Toothed belts in a robot arm, 20 mm wide, run on motor pulleys 24 mm wide and can wander off. This part stops the belt on the motor's side. It sits between the shaft's shoulder and the pulley.

Measured from the shoulder, toward the shaft's end:

- The shaft is 14 mm across and ends at 25 mm. A screw and end washer press the whole stack against the shoulder, so the stack must stand proud of the shaft.
- A key 5 mm wide starts at 0.2 mm; its top is 9 mm from the axis.
- The back of the belt on the larger pulley runs at 46.3 mm diameter.
- A fixed plate lies only 0.24 mm behind the shoulder, with a 50.3 mm hole round the shaft.
- Speed up to 5,670 rpm; dry and dusty.

Make 1,600 a year.

A flat disc does this job, so it is laser-cut from DC01 sheet, tumbled to take off the sharp edge that the belt would touch, and zinc-plated.

The diameter has a narrow window. It must exceed the belt's back at 46.3 mm, yet stay below the plate's 50.3 mm hole, or it could rub on a plate 0.24 mm away. At 48 mm it stands 0.8 mm over the belt and 1.1 mm inside the hole.

The thickness matters to the clamping. Pulley and disc together must be longer than the 25 mm of shaft, so the disc must exceed 1 mm. Sheet of 1.52 mm leaves the stack 0.5 mm proud.

The bore is 14.3 mm, with a slot 5.5 mm wide that reaches 9.5 mm from the axis. Without the slot, the disc would catch on the key and not reach the shoulder.

The part in build123d (millimetres):

```python
"""Inner belt guide."""

from build123d import *

SHAFT = 14
KEY = (5, 22)
KEY_TOP = 9.3
GUIDE = (48, 1.52)  # the discs that keep a belt on its motor's pulley


def rod(d, z0, z1, places=((0, 0),), on=Plane.XY, mode=Mode.ADD):
    """Cylinders from z0 to z1 over a plane, in the part that is being built."""
    with Locations(*[on.location * Pos(x, y, (z0 + z1) / 2) for x, y in places]):
        Cylinder(d / 2, abs(z1 - z0), mode=mode)


def bore(d, z0, z1, places=((0, 0),), on=Plane.XY):
    rod(d, z0, z1, places, on, Mode.SUBTRACT)


def prism(sketch, z0, z1, taper=0, on=Plane.XY, mode=Mode.ADD):
    """A sketch extruded from z0 to z1; a taper narrows it on the way."""
    return extrude(sketch.moved(on.offset(z0).location), amount=z1 - z0, dir=on.z_dir, taper=taper, mode=mode)


def slab(w, h, r=0, places=((0, 0),)):
    with BuildSketch() as sketch:
        with Locations(*places):
            RectangleRounded(w, h, r) if r else Rectangle(w, h)
    return sketch.sketch


def ring(inside, outside, high):
    with BuildPart() as part:
        rod(outside, 0, high)
        bore(inside, 0, high)
    return part.part


with BuildPart() as part:
    add(ring(SHAFT + 0.3, *GUIDE))
    prism(slab(KEY_TOP + 0.4, KEY[0] + 0.5, places=[(KEY_TOP / 2, 0)]), 0, GUIDE[1], mode=Mode.SUBTRACT)

result = part.part
```
